We need the bottom cross member for the front and rear of an underwater vehicle's frame, six a year. It lies between two side plates whose inner faces are 500 mm apart. Measure from its middle and its top face.

- A 15 mm square post stands on each end, held by a bracket with an M4 screw 222 mm out.
- At the front, a camera boom's foot takes M4 screws from above at 126 and 142 mm, and from behind at 126 and 174 mm, 22.5 mm down.
- At the rear, two trim weights hang on M4 screws 7.5 mm down, and must slide sideways for trimming.

All M4 nuts are the 15-series slot type. One of two people may lift the 27 kg vehicle by its middle. Sea water, rinsed. There is 32 mm of height before it comes too near the sea bed.

The weights have to slide and the boom needs screws in two faces, so a plain bar would want many drilled and tapped positions. T-slot profile gives a thread anywhere along every face. It is bought anodised in 6063 and only sawn to 500 mm; the ends need no threads, since the posts' brackets hold it.

I take the 15 by 30 section, standing on edge. Its second row of slots takes the boom's lower screws, 22.5 mm down, which keep the foot from rocking.

The height also pays in stiffness. Half the vehicle, 132 N at mid-span, bends it by F L³ / 48 E I = 132 × 500³ / (48 × 69,000 × 17,500) = 0.3 mm. A 15 by 15 section, with about 2,500 mm⁴, would give 2 mm. The stress is 16,500 / 1,170 = 14 MPa.

The model, in OpenSCAD:

```openscad
// Sill. Its length runs along z and its height along y, with +y up; the origin is mid-length at the section's centre, 15 mm below the top face.

$fn = 96;
eps = 0.01;

SPAN = 500;

// 15 series T-slot profile for M4
RAIL = 15;
SLOT = 4.2;
LIP = 1.3;
SLOT_ROOM = 7.4;
SLOT_FLOOR = 2.9;

RAIL_CORE = 3.3;
SILL_HOLLOW = [12, 4.6];
HOLLOW_CHAMFER = 0.8;
RAIL_CHAMFER = 0.6;

cells = 2;
cores = [for (k = [0 : cells - 1]) RAIL * (k - (cells - 1) / 2)];

// A centred rectangle with its corners chamfered.
module oblong(size, chamfer) {
    hull() {
        square([size.x - 2 * chamfer, size.y], center = true);
        square([size.x, size.y - 2 * chamfer], center = true);
    }
}

// A T-slot that opens towards +y, seen from the core of its cell.
module slot() {
    half = RAIL / 2;
    lip = half - LIP;
    room = SLOT_ROOM / 2;
    flank = [
        [SLOT / 2, half + eps],
        [SLOT / 2, lip],
        [room, lip],
        [room, room + 0.9],
        [SLOT_FLOOR - 0.9, SLOT_FLOOR]
    ];
    polygon(concat(
        flank,
        [for (i = [len(flank) - 1 : -1 : 0]) [-flank[i].x, flank[i].y]]
    ));
}

// Outline and cores of a rail that is two cells high.
module rail_section() {
    difference() {
        oblong([RAIL, cells * RAIL], RAIL_CHAMFER);

        // slots in the top and bottom faces
        translate([0, cores[cells - 1]]) slot();
        translate([0, cores[0]]) rotate(180) slot();

        for (y = cores) translate([0, y]) {
            // slots in the side faces
            for (angle = [90, 270]) rotate(angle) slot();
            circle(d = RAIL_CORE);
        }

        oblong(SILL_HOLLOW, HOLLOW_CHAMFER);
    }
}

linear_extrude(height = SPAN, center = true) rail_section();
```
